The pawl of a hand winch needs a fixed pivot that an M8 bolt clamps between two steel cheeks 84 mm apart, with about 7.5 kN. The pawl is 5 mm thick with an 11 mm bore and stands 8 to 13 mm from the crank-side cheek; a loose ring 7.8 mm long, also with an 11 mm bore, fills the space between them. Both must stay free when the bolt is tight. When the winch holds its rated load the pawl thrusts on the pivot with 1.7 kN; outdoors, greased at assembly, 50,000 a year.

Clamping must not reach the pawl, so the sleeve itself spans the full 84 mm and takes the bolt's force. It is sawn from drawn tube, 13 mm outside with an 8.2 mm bore.

At the crank end, 13.2 mm is turned down to 10.8 mm. Pawl and ring together take 12.8 mm of that, so 0.4 mm stays free, and the 0.2 mm of play in their bores leaves room for zinc and grease. The shoulder stops the pawl on its inner side.

This step is the weakest section. The thrust acts 10.5 mm from the cheek and makes 15.9 N m, or 192 MPa with no help from the bolt. The clamp adds 7500/38.8 = 193 MPa. The total of 385 MPa is more than S355 allows, so the tube is hard-drawn C45.

CAD program (FreeCAD, mm):

```python
"""Ratchet sleeve."""

import FreeCAD as App
import Part
from FreeCAD import Vector

WIDTH = 90
PLATE = 3
INNER = WIDTH / 2 - PLATE
RATCHET_BOLT = 8
BOLT_PLAY = 0.2
PAWL_X = 29
SLEEVE_D, PAWL_BORE, STEP_PLAY = 13, 11, 0.2
STEP_D, STEP_L = PAWL_BORE - STEP_PLAY, INNER - PAWL_X + STEP_PLAY  # carries pawl and spacer, greased

bore, end = RATCHET_BOLT + BOLT_PLAY, 2 * INNER

sleeve = Part.makeCylinder(SLEEVE_D / 2, end - STEP_L)
step = Part.makeCylinder(STEP_D / 2, STEP_L, Vector(0, 0, end - STEP_L))
result = sleeve.fuse(step).cut(Part.makeCylinder(bore / 2, end)).removeSplitter()

Part.show(result)
```
